This part joins a robot's upper-arm tube to the cast aluminium housing of its shoulder joint.

- Housing end: a flat face 202 across, with a bore of 156, 6 deep, and ten M8 threads, 19 deep, on a circle of 176.
- Tube: aluminium, 146 outside, wall 4, with a raw bore that varies slightly. It must stand square to the housing's face and in line with the bore.
- The tube's end may lie up to 20 from that face.
- Bending moment at the joint: 1,400 Nm at peak, in either direction.
- Cables pass through the middle; keep at least 120 free.
- People work beside the arm, so nothing should stick out to catch a sleeve.
- Mass counts, as the arm carries it.
- Needed: 150 a year.

Everything here is round and has to share one axis, so I turn it from 6061-T6.

A pilot of 155.88, 4 high, centres it in the housing's bore. The disc is 202 across, level with the housing, and 14 thick, so ten countersunk M8 screws sink fully into it. The moment puts 4 × 1,400 / (10 × 0.176) = 3.2 kN on the worst screw.

The tube slips over a spigot of 137.6, 35 long. That leaves 0.2 mm all round for epoxy, which takes up the scatter of the raw bore. Two 5 mm cross pins, reamed at half its length, fix the tube's position and back up the bond.

The spigot's wall is 5. At its root the stress is 1.4 × 10⁶ / 66,600 = 21 MPa, low for this alloy. The bore of 127.6 leaves the cables their room and saves mass.

The part in CadQuery (millimetres):

```python
"""Shoulder flange."""

import cadquery as cq

STUB = 202
UPPER_TUBE = 146
TUBE_WALL = 4
TUBE_SPIGOT = 35
TUBE_PIN = (5, 10)  # two at each end set the axes parallel and back up the epoxy; they are filled and painted over
SHOULDER_FLANGE = 14
SHOULDER_PILOT = 156
SHOULDER_CIRCLE = 176
SHOULDER_SCREWS = 10
CLEARANCE = {8: 9}  # ISO 273
SUNK = 0.2  # a countersunk head under its face


def play(d):
    """The clearance of a pilot in its seat."""
    return round(d / 1250, 2)


pilot = (SHOULDER_PILOT - play(SHOULDER_PILOT)) / 2
spigot = UPPER_TUBE / 2 - TUBE_WALL - 0.2  # the gap takes the epoxy and the raw bore's scatter

flange = (
    cq.Workplane("XY")
    .circle(STUB / 2)
    .extrude(SHOULDER_FLANGE)
    .faces("<Z").edges().chamfer(0.4)
    .faces(">Z").edges().chamfer(1)
    .faces(">Z").workplane()
    .polarArray(SHOULDER_CIRCLE / 2, 90, 360, SHOULDER_SCREWS)
    .cskHole(CLEARANCE[8], 2.24 * 8 + 2 * SUNK, 90)
)

pilot_disc = (
    cq.Workplane("XY", origin=(0, 0, -4))
    .circle(pilot)
    .extrude(4)
    .faces("<Z").edges().chamfer(0.5)
)

tube_spigot = (
    cq.Workplane("XY", origin=(0, 0, SHOULDER_FLANGE))
    .circle(spigot)
    .extrude(TUBE_SPIGOT)
    .faces(">Z").edges().chamfer(1)
)

bore = cq.Workplane("XY", origin=(0, 0, -5)).circle(spigot - 5).extrude(SHOULDER_FLANGE + TUBE_SPIGOT + 10)

# Across the spigot, at half its height
tube_pins = (
    cq.Workplane("XZ", origin=(0, 0, SHOULDER_FLANGE + TUBE_SPIGOT / 2))
    .circle(TUBE_PIN[0] / 2)
    .extrude(STUB / 2, both=True)
)

result = (
    flange
    .union(pilot_disc)
    .union(tube_spigot)
    .cut(bore)
    .faces("<Z or >Z").edges("%CIRCLE").edges(cq.selectors.RadiusNthSelector(0)).chamfer(0.5)
    .cut(tube_pins)
)
```
